- Sits over a switching contact and holds four steel plates that split and cool the arc. Hot gas must not blow toward the user's hand, which is behind it.
- Datum: the deck it stands on, the pole's centre plane, and its rear face.
- Plates: 40 wide, 29.5 long, 1.5 thick, undersides 3, 9, 15 and 21 mm above the deck. They go in from the front; two walls on the deck, 20 mm apart to let the blade through, then shut them in, 32 mm ahead of the rear face.
- A 6 mm blade swings up through the deck in the centre plane and out at the top. Its end comes no nearer than 17 mm to the rear face.
- A ridge on the deck, 2 mm high, stands 0.1 mm behind the rear face.
- Deck clips: 48.6 mm apart inside, 8 mm wide, centred 20 mm ahead of the rear face, gripping 16 mm above the deck.
- Two sprung tongues of a cover, 7 mm wide, centred 28 mm ahead, must catch on each side under a face 13.5 mm above the deck.
- 60,000 a year.

The box must insulate, resist flame and stay shut at the back. It is injection-moulded in PA6-GF30 V0 with 2 mm walls, open at the front and below. Only a groove down the middle of the back, 8 mm wide and 0.8 mm deep, thins the rear wall to 1.2 mm. Parting the mould at the open front lets one core form the inside.

Pairs of ribs on the side walls make grooves 1.6 mm high for the 1.5 mm plates. The inside is 41 mm wide at the front and narrows by draft to about 40.5 mm, so a 40 mm plate slides right home.

The top wall has a tapered notch, 8 mm wide at its inner end and widening toward the front, through which the blade leaves. Gas leaves through this notch and the open front, away from the closed rear wall. Draft lifts that wall's foot 0.28 mm off the deck; the ridge behind it keeps gas from blowing straight out there and leaves it a slit of only 0.1 mm, except at the groove. That runs right down to the foot, so gas can rise past the ridge through a gap 8 mm wide and 0.9 mm deep, on the hand's side. As drawn, the back is thus not shut: the groove must be left out, which also gives the rear wall its full 2 mm.

One ledge on each side, 2.5 mm thick and 16 mm long, serves both neighbours: the deck clip grips over its rear half and the cover's tongue clicks under its front half.

The model, in build123d:

```python
"""Arc chamber. Lies on its back wall, which is shut toward the hand; y is its height."""

from build123d import *

DRAFT = 0.5
SIDES = (-1, 1)
SKIN = 2
CHAMBER_W, CHAMBER_H, CHAMBER_Y = 45, 28, (60, 92)
CHAMBER_LEDGE_X, CHAMBER_LEDGE_T = CHAMBER_W / 2 + 1.5, 2.5
CLIP_H = 16
PLATE_T = 1.5
PLATE_FIRST, PLATE_PITCH, PLATES = 3, 6, 4
PLATE_LEVELS = [PLATE_FIRST + k * PLATE_PITCH for k in range(PLATES)]


def span(xs, ys, mode=Mode.ADD):
    """Sketches a rectangle between two x and two y."""
    with Locations((sum(xs) / 2, sum(ys) / 2)):
        Rectangle(abs(xs[1] - xs[0]), abs(ys[1] - ys[0]), mode=mode)


def pair(xs, ys, mode=Mode.ADD):
    """Sketches a rectangle and its twin across x = 0."""
    for side in SIDES:
        span([side * x for x in xs], ys, mode)


def outline(points, mode=Mode.ADD):
    """Sketches a polygon through points, which may run either way round."""
    area = sum(a[0] * b[1] - b[0] * a[1] for a, b in zip(points, points[1:] + points[:1]))
    Polygon(*(points if area > 0 else points[::-1]), align=None, mode=mode)


def both(half):
    """The points of one side, led by their twins across x = 0."""
    return [(-x, y) for x, y in half[::-1]] + half


def drafted(start, end, mode=Mode.ADD, angle=DRAFT, plane=Plane.XY):
    """Extrudes the last sketch from one height over a plane to another, narrowing by the draft."""
    body = extrude(amount=abs(end - start), taper=angle, mode=Mode.PRIVATE)
    add(plane.offset(start) * (body if end > start else body.mirror(Plane.XY)), mode=mode)


depth, inside = CHAMBER_Y[1] - CHAMBER_Y[0], CHAMBER_W / 2 - SKIN
with BuildPart() as chamber:
    with BuildSketch():
        span((-CHAMBER_W / 2, CHAMBER_W / 2), (0, CHAMBER_H))
    drafted(depth, 0)
    fillet(chamber.edges().group_by(Axis.Z)[0].sort_by(SortBy.LENGTH)[:2], 2)
    with BuildSketch():
        span((-inside, inside), (-1, CHAMBER_H - SKIN))
    drafted(depth, SKIN, Mode.SUBTRACT)
    with BuildSketch():  # ribs between the plates
        for level in PLATE_LEVELS:
            pair((inside - 2, inside + 1), (level - 1.2, level))
            pair((inside - 2, inside + 1), (level + PLATE_T + 0.1, level + PLATE_T + 1.3))
    drafted(SKIN, depth - 6)
    with BuildSketch():  # ledges for the deck's clips and the cover's tongues
        pair((inside + 1, CHAMBER_LEDGE_X), (CLIP_H - CHAMBER_LEDGE_T, CLIP_H))
    drafted(depth, depth / 2)
    with BuildSketch():
        span((-4, 4), (-1, CHAMBER_H + 1))
    drafted(0, 0.8, Mode.SUBTRACT)
    with BuildSketch(Plane.XZ.offset(-CHAMBER_H)):
        outline(both([(4, depth - 15), (9, depth + 1)]))
    extrude(amount=SKIN + 1, both=True, mode=Mode.SUBTRACT)

result = chamber.part
```
